At each corner of a garden lounger's frame two rails, 50 mm high, meet a removable leg at right angles. This part ties the rails together and takes the bolts that pull the leg in. Take as datum the leg's axis, where the planes of the rails' inner faces cross. The rails begin 20 mm from it. A steel block in the leg has its front face 28 mm out along the diagonal, with two M6 threads, 12 mm deep, 13 mm above and below the rails' mid-height. The bolts are M6 x 20 on 1.6 mm washers, turned with a hex key from inside the frame, and pull 2.7 kN each. The block must never touch this part, or the leg will not seat on the rails. It stands in the rain. Four go into each lounger, 20,000 a year.

The part has to bridge the corner at 45° and leave a gap to the block. I put its face 30 mm from the leg's axis, which gives 2 mm of draw. It is a 304 channel, 50 x 20 x 4 mm, its back towards the leg and its open side towards the key. At 50 mm it is as high as the rails, so both flanges can be welded flush with them.

The ends are mitred at 45°, 60 mm long at the back and 100 mm at the open side, and so lie flat on both rails over about 28 mm. Two 6.6 mm holes sit 26 mm apart. Washer, 4 mm web, gap and block add up to 19.6 mm, so a 20 mm bolt fills the thread. The web is the weak spot: I estimate about 170 MPa at 2.7 kN a bolt, to be tested, so the tightening torque has to be stated. Sawing and drilling stock channel needs no press tool.

The model, in CadQuery:

```python
"""Corner brace.

The origin is the middle of its back, 30 mm from the leg's axis; z runs along the diagonal, away from the leg, and y runs up.
"""

import cadquery as cq

RAIL_H = 50
BOLT_HOLE = 6.6
BRACE_AT = 30
BRACE_W = 20
BRACE_T = 4  # a sharp-cornered, laser-welded channel with its back to the leg
CORNER_BOLTS = (-13, 13)  # tightened to 4 Nm

channel = (
    cq.Workplane("XY", origin=(0, 0, BRACE_T))
    .box(2 * (BRACE_AT + BRACE_W), RAIL_H - 2 * BRACE_T, BRACE_W, centered=(True, True, False))
)

brace = (
    cq.Workplane("XZ")
    .polyline([
        (-BRACE_AT, 0),
        (BRACE_AT, 0),
        (BRACE_AT + BRACE_W, BRACE_W),
        (-BRACE_AT - BRACE_W, BRACE_W),
    ])
    .close()
    .extrude(RAIL_H / 2, both=True)
    .cut(channel)
    .faces("<Z")
    .workplane(origin=(0, 0, 0))
    .pushPoints([(0, y) for y in CORNER_BOLTS])
    .hole(BOLT_HOLE)
)

result = brace
```
